- Clamps the inner rings of a ball screw's bearings, and gives a belt pulley the face it is tightened against.
- Datum: the rear face of a spacer ring, 15.1 bore and 21 outside. The pulley's front face is 6.5 mm behind it.
- The screw has an M15 x 1 thread that ends 0.8 mm before the pulley.
- A fixed housing with a 30 mm bore surrounds the first 4.2 mm; the tightening tool must enter it.
- Loads: 3,340 N from the screw, and about 7.5 kN where the pulley is clamped.
- Turns at 840 rpm, in a closed case.
- Yearly need: 3,000.

Both faces locate something that rotates, so they must be square to the thread. The nut is turned from hexagon bar, with bearing face and thread cut in one chucking. It is 6.5 mm long and fills the space between spacer and pulley.

The hexagon is 19 mm across flats and 21.9 across corners. That leaves 4 mm all round in the 30 mm bore for the wall of a socket spanner.

Chamfers reduce each face to a ring from 15.6 to 18.6 mm, about 80 mm². The pulley's clamp presses on it with 7,500 / 80 = 94 MPa, which is why I choose 42CrMo4, blackened. About 5.7 mm of thread is engaged. Counting half of it in shear, even the full 7.5 kN gives 56 MPa.

The part in build123d (millimetres):

```python
"""Lock nut."""

from build123d import *

STROKE = 100
OVERRUN = 4
BODY_L = 223.2
ROD_COVER_X, ROD_COVER_L = 5.5, 20
PISTON_X = ROD_COVER_X + ROD_COVER_L + STROKE + OVERRUN
PISTON_L = 49.5
NUT_FLANGE_T = 10
NUT_X = PISTON_X + PISTON_L
RETAINER_X = NUT_X + NUT_FLANGE_T + OVERRUN
RETAINER_T = 6
BEARING_X = RETAINER_X + RETAINER_T
BEARING_BORE = 15
BEARING_W = 11
SPACER_T, LOCK_NUT_AF = 2, 19
CASE_FLOOR = 5.5
BELT_X = BODY_L + CASE_FLOOR + 1.3
PULLEY_X = BELT_X - 0.5
LOCK_NUT_T = PULLEY_X - BEARING_X - 2 * BEARING_W - SPACER_T  # the screw's pulley is clamped against the lock nut's face


def bevelled(corners):
    """A half section's corners (diameter, z, chamfer) as points (radius, z)."""
    plain, points = [Vector(c[0] / 2, c[1]) for c in corners], []
    for k, (corner, here) in enumerate(zip(corners, plain)):
        beside = (plain[k - 1], plain[(k + 1) % len(plain)])
        points += [here + (p - here).normalized() * corner[2] for p in beside] if corner[2:] else [here]
    return [(p.X, p.Y) for p in points]


def half_section(corners):
    with BuildSketch(Plane.XZ) as sketch:
        with BuildLine():
            Polyline(*bevelled(corners), close=True)
        make_face()
    return sketch.sketch


LOCK_NUT = [(BEARING_BORE, 0, 0.3), (LOCK_NUT_AF - 0.4, 0), (LOCK_NUT_AF + 3.6, 1.2), (LOCK_NUT_AF + 3.6, LOCK_NUT_T - 1.2),
            (LOCK_NUT_AF - 0.4, LOCK_NUT_T), (BEARING_BORE, LOCK_NUT_T, 0.3)]

with BuildPart() as nut:
    with BuildSketch():
        RegularPolygon(LOCK_NUT_AF / 2, 6, major_radius=False)
    extrude(amount=LOCK_NUT_T)
    revolve(half_section(LOCK_NUT), Axis.Z, mode=Mode.INTERSECT)

result = nut.part
```
